A valve stem, 19.01 mm in diameter, leaves its housing through a gland. We want a plain guide above and below the gland's O-ring, the same piece in both places, so 6,000 a year.

Depths are from the housing's top face. The gland bore is 25 mm, from 10.5 mm down to a shoulder at 39.5 mm; its first 3 mm taper in from 27 mm. A circlip on the stem, 23 mm across, has its underside at 10.2 mm and can rise 0.2 mm with the stem. The O-ring has a 3.5 mm cord and needs about 5 mm of the length. The guides must stay put in the bore, since they also keep the ring in place.

The stem turns 90° by hand, slowly and without lubrication that we can rely on. The operator's pull puts about 450 N sideways on the upper guide. Temperature -20 to 120 °C; traces of acid, caustic or solvent may get this far.

PTFE runs dry and resists whatever leaks past. The load allows it: the upper bush is backed by the bore over 9 of its 12 mm, so 450 N gives 450 / (9 × 19.2) = 2.6 MPa.

Two bushes of 12 mm and 5 mm for the O-ring fill the 29 mm exactly. The outside is 25.1 mm, 0.1 mm tight in the bore, which holds the bush at room temperature. At -20 °C that grip is gone, since PTFE shrinks by about 0.13 mm on this diameter and the housing by only 0.01 mm. The stem's circlip then keeps the upper bush from rising more than 0.5 mm, and with it the ring and the lower bush. Pressing in closes the hole by about 0.1 mm, so I bore it to 19.2 mm, which leaves about 0.09 mm of play on the stem at room temperature. The play at 120 °C needs a test. One end has 0.5 mm chamfers inside and out; that end goes in first. The piece is turned, bored and parted from tube in one holding.

The model, in FreeCAD:

```python
"""Short bush, upside down: z runs from its plain upper end to the chamfered end, which goes into the housing first."""

import FreeCAD as App
import Part
from FreeCAD import Vector

GLAND_BORE = 25
BUSH_BORE, BUSH_GRIP, BUSH_L, BUSH_CHAMFER = 19.2, 0.1, 12, 0.5

bush = Part.makeCylinder((GLAND_BORE + BUSH_GRIP) / 2, BUSH_L).cut(
    Part.makeCylinder(BUSH_BORE / 2, BUSH_L)
)
end_edges = [e for e in bush.Edges if e.CenterOfMass.z > BUSH_L - 0.01]
bush = bush.makeChamfer(BUSH_CHAMFER, end_edges)

result = bush
Part.show(result)
```
